Welding hoses of up to 38 mm are strapped to a flat 6 mm saddle on top of this part, which sets their height beside a moving carriage. It stands in a slit clamp block, 28 mm high with an 18 mm bore, and must slide and turn in it by hand once the clamp is loosened. The height should adjust by at least 75 mm with the clamp still gripping over its full height. One M6 × 16 countersunk screw holds the saddle, and stud heads stand 3.5 mm below the saddle. A snagged hose pulls sideways with 50 N. The carriage is carried by hand, so weight counts. Volume: 200 a year.

The clamp wants a smooth, true round bar and nothing else. Drawn 6061 bar is faced, tapped and ground centreless to 17.96 mm, so that it slides in the 18 mm bore. Anodising keeps the surface from galling under the clamp.

Length follows from the adjustment: 114 mm less 28 mm of grip and 3.5 mm for the stud heads leaves 82.5 mm.

At full height the middle of a 38 mm hose lies 86 + 6 + 19 = 111 mm above the block. There 50 N gives 5.6 N m, about 10 MPa in the bar, so aluminium is ample and weighs a third of steel.

The top has an M6 thread 12 mm deep, which takes the 10 mm of screw that passes the saddle. The end chamfers are 0.5 mm.

The model, in CadQuery:

```python
"""Anchor post."""

import cadquery as cq

PITCH = {3: 0.5, 4: 0.7, 5: 0.8, 6: 1, 8: 1.25, 12: 0.75, 16: 1.5}
RUN = 0.04

ANCHOR_POST_D = 18
ANCHOR_POST_L = 114
CHAMFER = 0.5

# saddle screw
SCREW_D = 6
SCREW_DEPTH = 12
SCREW_CORE = SCREW_D - PITCH[SCREW_D]

result = (
    cq.Workplane("XY")
    .circle((ANCHOR_POST_D - RUN) / 2)
    .extrude(-ANCHOR_POST_L)
    .edges("%CIRCLE")
    .chamfer(CHAMFER)
    .faces(">Z")
    .workplane(origin=(0, 0, 0))
    .hole(SCREW_D, SCREW_DEPTH)
    .faces(">Z")
    .workplane(origin=(0, 0, 0))
    .hole(SCREW_CORE, SCREW_DEPTH + 3 * PITCH[SCREW_D])
)
```
